Hired-out air grippers have their M5 × 0.8 fittings changed again and again, so each of the two ports in the aluminium body needs a lasting threaded lining that stays put; that makes 1,000 a year. From the outer face of a sealing ring 0.8 mm thick with a 7.05 mm bore, the body's M7 × 0.5 thread runs from 0.8 to 8.4 mm deep, and the hole's flat floor, where a 1.5 mm air passage starts, is at 9.4 mm. The fitting's stud is 4 mm long. The lining must also limit the flow at 6 bar, so that a 12 mm piston reaches no more than about 300 mm/s with the host's throttles open.

Stainless 303 stands repeated fittings far better than a thread in aluminium, and it turns cleanly from bar. A 7.8 mm collar clamps the sealing ring. A plain neck centres the ring, and the outer thread runs out in an undercut behind it, so the collar can pull down fully.

The M5 thread is 4.5 mm deep for the 4 mm stud. Below it a 3 mm hexagon is broached, so the insert is driven from inside and the collar needs no flats. It goes in at 1.5 N m with high-strength thread sealant on the M7 thread; put in dry, it could come out with a fitting, as both threads undo the same way.

A 6 mm nose closes the bottom of the socket, with a 0.4 mm hole as a fixed throttle that a hirer cannot open. The resulting piston speed is an estimate to be tested. The nose ends 0.6 mm above the port's floor, so air can spread to the passage. Such a small hole needs filtered air.

The model, in FreeCAD:

```python
"""Port insert. Steel bush with an M5 x 0.8 air port and a fixed throttle; z = 0 bears on the sealing ring."""

import math
import FreeCAD as App
import Part
from FreeCAD import Vector

M5 = (5, 0.8)
M7_FINE = (7, 0.5)
TAP_RUN_OUT = 2  # pitches that a blind hole is drilled past its thread
RELIEF_W = 0.9
DRILL_POINT = 140
SOCKET_PILOT, SOCKET_CHIP_ROOM = 0.1, 0.3  # a broach's pilot hole: over the flats, past the floor
PORT_COLLAR_D, PORT_COLLAR_T, PORT_COLLAR_EDGE = 7.8, 0.9, 0.3
INSERT_CSK = 5.4
INSERT_L, INSERT_KEY = 8.5, 3  # to the end of the thread, and to the floor of the key's socket
NOSE_D, NOSE_L = 6, 1.2  # shuts the socket, and stays clear of the port's floor
ORIFICE_D = 0.4  # fixed throttle in the nose, which limits the jaws' speed at their stops
INSERT_NECK_L, INSERT_RELIEF_D = 0.6, 6.3  # a plain neck centres the ring; the thread runs out in an undercut behind it
FITTING_THREAD_L = 4.5  # M5 x 0.8 air fitting with a stud of 4

DOWN = Vector(0, 0, -1)


def tan(degrees):
    return math.tan(math.radians(degrees))


def tap_drill(thread):
    return thread[0] - thread[1]


def drilled_depth(thread, length):
    return length + TAP_RUN_OUT * thread[1]


def hole(diameter, depth, z):
    """A drilled hole's cylinder, from z down."""
    return Part.makeCylinder(diameter / 2, depth, Vector(0, 0, z), DOWN)


def drill_point(diameter, z):
    """The cone at the bottom of a drilled hole, from z down."""
    return Part.makeCone(diameter / 2, 0, diameter / 2 / tan(DRILL_POINT / 2), Vector(0, 0, z), DOWN)


def tapped_hole(part, thread, length, z):
    """Cuts a blind thread into the part, from z down."""
    drill, depth = tap_drill(thread), drilled_depth(thread, length)
    for tool in (hole(thread[0], length, z), hole(drill, depth, z), drill_point(drill, z - depth)):
        part = part.cut(tool)
    return part


def hexagon(across_flats, z):
    radius = across_flats / 2 / math.cos(math.radians(30))
    corners = [Vector(radius * math.cos(math.radians(60 * i)), radius * math.sin(math.radians(60 * i)), z) for i in range(6)]
    return Part.Face(Part.makePolygon(corners + corners[:1]))


def half_section(*points):
    """The half section of a turned piece, through (radius, z) points."""
    corners = [Vector(r, 0, z) for r, z in points]
    return Part.Face(Part.makePolygon(corners + corners[:1]))


collar, stud, relief, tip = PORT_COLLAR_D / 2, M7_FINE[0] / 2, INSERT_RELIEF_D / 2, PORT_COLLAR_T - INSERT_L
nose, end, edge = NOSE_D / 2, tip - NOSE_L, PORT_COLLAR_EDGE
bush = half_section(
    (0, PORT_COLLAR_T), (collar - edge, PORT_COLLAR_T), (collar, PORT_COLLAR_T - edge), (collar, 0),
    (stud, 0), (stud, -INSERT_NECK_L), (relief, -INSERT_NECK_L),
    (relief, -INSERT_NECK_L - RELIEF_W), (stud, -INSERT_NECK_L - RELIEF_W), (stud, tip + edge), (stud - edge, tip),
    (nose, tip), (nose, end + edge), (nose - edge, end), (0, end),
).revolve(Vector(0, 0, 0), Vector(0, 0, 1), 360)

bush = tapped_hole(bush, M5, FITTING_THREAD_L, PORT_COLLAR_T)
bush = bush.cut(Part.makeCone(INSERT_CSK / 2, 0, INSERT_CSK / 2 / tan(90 / 2), Vector(0, 0, PORT_COLLAR_T), DOWN))
bush = bush.cut(hole(INSERT_KEY + SOCKET_PILOT, INSERT_L + SOCKET_CHIP_ROOM, PORT_COLLAR_T))
bush = bush.cut(hexagon(INSERT_KEY, PORT_COLLAR_T).extrude(Vector(0, 0, -INSERT_L)))  # for the key
bush = bush.cut(hole(ORIFICE_D, INSERT_L + NOSE_L, PORT_COLLAR_T))

result = bush.removeSplitter()
Part.show(result)
```
